Needed: the corner between an arm of a flying stretcher and its fan pod. Datum: where their axes meet, at 92 degrees.

- Arm: aluminium tube, 70 mm outside, 67 bore, ending 50 mm from the datum; welded.
- Pod: a journal 53.92 mm across and 47 long enters your mouth, 85 mm from the datum, up to its 58 mm collar. It turns 66 degrees for stowage, and a friction ring on it rubs in your bore.
- Lock pin: 10 mm, grip 65, head 16, with a 13 mm sleeve under the head; it crosses 61 mm from the datum, in the plane of both axes, with its head on the side away from the arm.
- Two opposed M8 dog-point screws, 46 mm from the datum in the same plane, ride in the journal's slots.
- Two 9 mm and two 3 mm cables pass through.

The pod lifts with 710 N, 337 mm out along its axis and 352 mm beside it. Outdoors; 200 a year.

Lift twists the joint with 710 x 0.352 = 250 N m, which the lock pin hands to the wall as a pair of forces. That, the bearing bore and the bend in one piece call for a casting. At 200 a year investment casting suits: a soluble wax core makes the cable way, and A356 welds to the arm.

The cable way is one 57 mm bore that follows the bend, with 6.5 mm of wall all round. Two straight cores with ball ends, of 57 and 51 mm, could be pulled out of the wax, but they would meet in a nearly square edge all round an opening some 41 mm wide, and it can chafe through the cables. The curved core can't be pulled, so it is washed out of the wax. It runs on through the mouth at 51 mm. The mouth is then bored to 54 mm, 49 deep, for the journal. This bore opens into the bend after 44 mm, and the journal's end reaches past the step and keeps the cables off it.

Outside, the stub tapers from 70 to 62 mm. This leaves 4 mm of wall at the mouth but about 6 mm at the pin, or 4.5 mm under its head, where 4.2 kN presses with some 70 MPa, and 7.5 mm of thread for each M8 screw.

The pin's hole is 13 mm on the head's side and 10 mm opposite, with a sunk seat for the head. A 66.4 mm spigot, 6 mm long, centres the arm tube for welding.

CAD program (build123d, mm):

```python
"""Elbow."""

import math
from build123d import *

def sin(angle):
    return math.sin(math.radians(angle))


def cos(angle):
    return math.cos(math.radians(angle))


def tan(angle):
    return math.tan(math.radians(angle))


UP = (Align.CENTER, Align.CENTER, Align.MIN)
ARM_D = 70
ARM_SPLAY = 2
SPIGOT_D, SPIGOT_L = 66.4, 6
ELBOW_R = 42
ELBOW_LEG = 50
STUB_L = 85
STUB_D = 62
ELBOW_TURN = 90 - ARM_SPLAY
ELBOW_TANGENT = ELBOW_R * tan(ELBOW_TURN / 2)
ELBOW_BORE = 57  # the cable way, which follows the bend
SOCKET_D = 54
SOCKET_L = 49
POD_PIN_D = 10
POD_PIN_HEAD = 16
POD_PIN_BACK = 24
POD_PIN_SEAT = 31.5
PIN_SLEEVE_D = 13
GUIDE_BACK = 39
GUIDE_THREAD = 8


def drill(at, along, diameter, depth, tip=False):
    """A hole in the part being built, from a point along a direction; a blind one ends in the drill's point."""
    with Locations(Plane(at, z_dir=along)):
        Cylinder(diameter / 2, depth, align=UP, mode=Mode.SUBTRACT)
        if tip:
            with Locations((0, 0, depth)):
                Cone(diameter / 2, 0, diameter / 2 / tan(59), align=UP, mode=Mode.SUBTRACT)


ELBOW_DOWN = Vector(-sin(ARM_SPLAY), 0, -cos(ARM_SPLAY))
POD_PIN_X, GUIDE_X = STUB_L - POD_PIN_BACK, STUB_L - GUIDE_BACK


def elbow_outside(stock=0):
    """Origin where the axes meet: the stub runs along X, the arm down."""
    with BuildPart() as part:
        with BuildSketch(Plane.YZ.offset(ELBOW_TANGENT)):
            Circle(ARM_D / 2)
        revolve(axis=Axis((ELBOW_TANGENT, 0, -ELBOW_R), (0, -1, 0)), revolution_arc=ELBOW_TURN)
        with Locations(Plane.YZ.offset(ELBOW_TANGENT)):
            Cone(ARM_D / 2, STUB_D / 2, STUB_L - ELBOW_TANGENT, align=UP)
        if stock:
            with Locations(Plane.YZ.offset(STUB_L)):
                Cylinder(STUB_D / 2, stock, align=UP)
        with Locations(Plane(ELBOW_DOWN * ELBOW_TANGENT, z_dir=ELBOW_DOWN)):
            Cylinder(ARM_D / 2, ELBOW_LEG - ELBOW_TANGENT, align=UP)
            Cylinder(SPIGOT_D / 2, ELBOW_LEG - ELBOW_TANGENT + SPIGOT_L, align=UP)
    return part.part


def elbow_core():
    """One bore round the bend, so that the cables turn over no edge; it runs on past the spigot."""
    with BuildPart() as core:
        with BuildSketch(Plane.YZ.offset(ELBOW_TANGENT)):
            Circle(ELBOW_BORE / 2)
        revolve(axis=Axis((ELBOW_TANGENT, 0, -ELBOW_R), (0, -1, 0)), revolution_arc=ELBOW_TURN)
        with Locations(Plane(ELBOW_DOWN * ELBOW_TANGENT, z_dir=ELBOW_DOWN)):
            Cylinder(ELBOW_BORE / 2, ELBOW_LEG, align=UP)
    return core.part


with BuildPart() as part:
    add(elbow_outside())
    add(elbow_core(), mode=Mode.SUBTRACT)
    with Locations(Plane((STUB_L, 0, 0), z_dir=(-1, 0, 0))):
        Cylinder(SOCKET_D / 2, SOCKET_L, align=UP, mode=Mode.SUBTRACT)
        Cone(SOCKET_D / 2 + 0.5, SOCKET_D / 2, 0.5, align=UP, mode=Mode.SUBTRACT)
    drill((POD_PIN_X, 0, ARM_D / 2), (0, 0, -1), POD_PIN_D, ARM_D)
    drill((POD_PIN_X, 0, ARM_D / 2), (0, 0, -1), PIN_SLEEVE_D, ARM_D / 2)
    drill((POD_PIN_X, 0, ARM_D / 2), (0, 0, -1), POD_PIN_HEAD + 1, ARM_D / 2 - POD_PIN_SEAT)  # sinks the pin's head
    drill((GUIDE_X, 0, ARM_D / 2), (0, 0, -1), GUIDE_THREAD, ARM_D)

result = part.part
```
